Cables leave a crane carriage's steel tubes through round ports and have to be tied down next to them. We need a small anchor point for cable ties, fixed for good to the tube's flat outer wall.

Requirements:
- Takes up to four ties side by side, each 9 mm wide and 2 mm thick, threaded by hand after painting.
- A snagged cable may pull straight out from the wall with 200 N.
- The wall is 4 mm structural steel, part of a painted weldment.
- It must not stand out more than 70 mm from the wall, where other parts become the outermost.
- No sharp outer corners, as fitters reach past it.
- 1,120 a year, so it must be quick to make and to fit.

At over a thousand a year and one weld each, I want a part with no bending and no second operation. A flat closed loop, laser cut from 5 mm S235 and welded on by its back edge, does that.

The loop is 46 mm long and stands 19 mm out. Its rim is 4 mm wide, which leaves an opening of 38 × 11 mm: four 9 mm ties fit side by side, and a 2 mm tie feeds through easily. The two outer corners have a 6 mm radius.

Pulled with 200 N in the middle, the outer bar bends as a 38 mm beam: 200 × 38 / 4 = 1,900 N mm on 13.3 mm³, or 143 MPa. That is below the 235 MPa yield even if the corners are counted as hinges. The back bar gives the weld a straight seam along the wall.

The model, in FreeCAD:

```python
"""Tie loop. Its back, on y = 0, is the weld seam."""

import FreeCAD as App
import Part
from FreeCAD import Vector

LOOP_T = 5
LOOP_BAR = 4
LOOP_W = 46
LOOP_OUT = 19
LOOP_R = 6


def upright_edges(shape):
    return [e for e in shape.Edges if abs(e.CenterOfMass.z - LOOP_T / 2) < 1e-4]


loop = Part.makeBox(LOOP_W, LOOP_OUT, LOOP_T, Vector(-LOOP_W / 2, 0, 0))
front_edges = [e for e in upright_edges(loop) if abs(e.CenterOfMass.y - LOOP_OUT) < 1e-4]
loop = loop.makeFillet(LOOP_R, front_edges)

opening = Part.makeBox(
    LOOP_W - 2 * LOOP_BAR,
    LOOP_OUT - 2 * LOOP_BAR,
    LOOP_T,
    Vector(-LOOP_W / 2 + LOOP_BAR, LOOP_BAR, 0),
)
opening = opening.makeFillet(LOOP_R - LOOP_BAR, upright_edges(opening))

result = loop.cut(opening)
Part.show(result)
```
